A vehicle wheel's cast aluminium hub is held to its steel drive sleeve by three bolts and one screw in the centre. This part goes under the centre screw. All sizes are from the wheel's axis and the hub's flat outer seat.

- The screw is an M8 x 30 with a 90 degree flat head, 18 mm across. It passes a 9 mm hole in the hub, whose web is 10 mm thick there.
- The sleeve behind has an M8 thread, 18 mm deep; the screw should hold over at least 12 mm.
- Around it, three bolt heads, 13 mm across and 8 high, stand on a 36 mm circle. Nothing in the centre may stand higher than they do.
- The screw clamps with about 10 kN, and the soft aluminium must not be dented.
- The wheel's face is seen and touched, and gets damp from wiped floors.
- 160 a year.

The bolt heads come within 18 - 6.5 = 11.5 mm of the axis, so the part can be 22 mm across and still clear them by 0.5 mm. Using all that room spreads the clamp force: 10,000 / (π/4 · (22² - 9²)) = 32 MPa on the aluminium.

The thickness is 6 mm. The 90 degree countersink, 18 mm wide, takes 4.5 mm of it and leaves 1.5 mm of plain 9 mm hole below, so the head ends flush and the cone doesn't break through. The top stays 2 mm below the bolt heads. The screw still holds in 30 - 6 - 10 = 14 mm of thread.

It is a plain ring, so it is turned, drilled and countersunk from C45 bar, parted off and faced on the back. Zinc plating deals with damp floors. A 0.5 mm chamfer takes the sharp edge off the face that people touch.

The part in FreeCAD (millimetres):

```python
"""End washer. Z is the wheel's axis and points outward; z = 0 is the washer's outer face, 6 mm above the hub's seat."""

import FreeCAD as App
import Part
from FreeCAD import Vector

CLEAR = {3: 3.4, 4: 4.5, 5: 5.5, 6: 6.6, 8: 9, 10: 11}  # clearance holes
LEAD = 0.5  # chamfer on the outer edge
END_WASHER_D, END_WASHER_T, END_WASHER_SUNK = 22, 6, 18

washer = Part.makeCylinder(END_WASHER_D / 2, END_WASHER_T, Vector(0, 0, -END_WASHER_T))
washer = washer.makeChamfer(LEAD, [e for e in washer.Edges if abs(e.CenterOfMass.z) < 1e-6])

# for an ISO 10642 M8 head
sink_depth = (END_WASHER_SUNK - CLEAR[8]) / 2  # 90 degree countersink
hole = Part.makeCylinder(CLEAR[8] / 2, END_WASHER_T, Vector(0, 0, -END_WASHER_T))
sink = Part.makeCone(CLEAR[8] / 2, END_WASHER_SUNK / 2, sink_depth, Vector(0, 0, -sink_depth))

result = washer.cut(hole).cut(sink).removeSplitter()
Part.show(result)
```
